At the panel's back, a shaft leads arc gas from the cable space up to a flap in the roof. I need the removable cover that closes this shaft from behind.

Heights are from the panel's foot. The side walls end in flat lips that reach from 358 to 388 mm either side of the centre. The roof's lip lies in the same plane, from 1,870 to 1,900 high. Below, another cover ends at 948 and stands 27 mm further out. Panels stand in a row at a pitch of 800 mm, so stay within 400 either side.

An arc may raise the pressure to an estimated 0.3 bar before the flap opens. One person should be able to take the cover off for service with ordinary tools. It stands indoors, in sight, with condensation at night. Yearly number: 1,500.

All the faces it closes against lie in one plane, so the sheet itself can stay flat. It measures 776 × 951 mm, flush with the walls' outer faces and the roof's top, and leaves 1 mm above the lower cover.

I chose 2 mm S235, cut by laser, welded and then powder coated against condensation. The sheet weighs 7.76 × 9.51 × 0.02 dm × 7.85 = 11.6 kg.

Five M8 × 20 bolts a side, 371 mm from the centre and 197.5 mm apart, go into rivet nuts in the wall lips; their holes are 9 mm. Each lip has three of these nuts, so I ask the walls' designer for two more in each, 1,247.5 and 1,642.5 mm high. At 0.3 bar the push is 0.03 N/mm² × 716 × 921 mm = 20 kN, or 2 kN a bolt if shared evenly. That is 55 MPa on an M8 thread's 36.6 mm².

The sheet alone would be too weak. Between the bolt rows, 742 mm apart, 0.3 bar bends it with 0.03 × 742² / 8 = 2,065 N·mm per mm of height. On 2² / 6 = 0.67 mm³ that is 3,100 MPa, and S235 yields at 235 MPa. Even as a taut skin on bolts that don't give, it would bulge by about 10 mm and let hot gas out past its upper and lower edges. So five S235 angles 45 × 30 × 4 mm are welded across its outside, with a bolt through the 30 mm leg at each end. The 45 mm leg stands out, its underside 17 mm below the bolts, and ends 20 mm further out than the lower cover. Three angles alone would leave the sheet spanning 395 mm: 0.03 × 395² / 8 = 585 N·mm per mm, or 880 MPa, and its sides would gape between the bolts.

The three middle angles carry the most, 198 mm of height each: 0.03 × 198 × 742² / 8 = 409,000 N·mm, or 214 MPa on their 1,910 mm³, below the yield of 235 MPa. Below the lowest angle the sheet reaches 84 mm down to its free edge: 0.03 × 84² / 2 = 106 N·mm per mm, or 159 MPa. Between the angles it spans 168 mm and bears no more: 0.03 × 168² / 8 = 106 N·mm per mm. DC01 may yield at 140 MPa, so the sheet is S235 too.

Nothing lies behind the lower edge between the walls, so the 1 mm above the lower cover would be an open slit into the shaft. A strip of 714 × 30 × 2 mm is welded behind this edge and reaches 10 mm below it, behind the lower cover's edge. The cover is therefore lifted by 10 mm before it comes off. With angles and strip it weighs 21 kg, which one person can still lift.

The upper and lower edges have no bolts between the walls. How far they bulge in an arc, and the sides between their bolts, has to be tested.

The part in CadQuery (millimetres):

```python
"""Rear upper cover."""

import cadquery as cq

CLEAR = {3: 3.2, 4: 4.5, 5: 5.5, 6: 6.6, 8: 9, 10: 11, 12: 13.5, 16: 17.5}
T = 2
LIP_BOLT = 17  # from a sheet's outer face to the bolts in its lips
BACK = 1428
WALL = 388  # outer face of the side walls
SEAM_X = WALL - LIP_BOLT
ROOF = 1900
REAR_SEAM = 948

REAR_UPPER_LEVELS = (1050, 1247.5, 1445, 1642.5, 1840)
REAR_UPPER_BOLTS = [(x, z) for x in (-SEAM_X, SEAM_X) for z in REAR_UPPER_LEVELS]
ANGLE_LEG, ANGLE_FOOT, ANGLE_T = 45, 30, 4  # the leg stands out, the foot lies on the sheet
ANGLE_BOLT = 17  # from an angle's heel up to its bolts
STRIP_HALF, STRIP_HEIGHT, STRIP_LAP = 357, 30, 10  # fits between the wall lips

# Welded across the outside, against the pressure of an arc
angles = (
    cq.Workplane("YZ", origin=(-WALL, BACK + T, 0))
    .pushPoints([(ANGLE_T / 2, z - ANGLE_BOLT + ANGLE_FOOT / 2) for z in REAR_UPPER_LEVELS])
    .rect(ANGLE_T, ANGLE_FOOT)
    .extrude(2 * WALL)
    .pushPoints([(ANGLE_LEG / 2, z - ANGLE_BOLT + ANGLE_T / 2) for z in REAR_UPPER_LEVELS])
    .rect(ANGLE_LEG, ANGLE_T)
    .extrude(2 * WALL)
)

# Welded behind the lower edge, it closes the slit above the lower cover
strip = (
    cq.Workplane("XZ", origin=(0, BACK, 0))
    .center(0, REAR_SEAM + 1 - STRIP_LAP + STRIP_HEIGHT / 2)
    .rect(2 * STRIP_HALF, STRIP_HEIGHT)
    .extrude(T)
)

cover = (
    cq.Workplane("XZ", origin=(0, BACK + T, 0))
    .center(0, (ROOF + REAR_SEAM + 1) / 2)
    .rect(2 * WALL, ROOF - REAR_SEAM - 1)
    .extrude(T)
    .edges("|Y")
    .fillet(3)
    .union(angles)
    .union(strip)
    .copyWorkplane(cq.Workplane("XZ", origin=(0, BACK, 0)))
    .pushPoints(REAR_UPPER_BOLTS)
    .hole(CLEAR[8])
)

result = cover
```
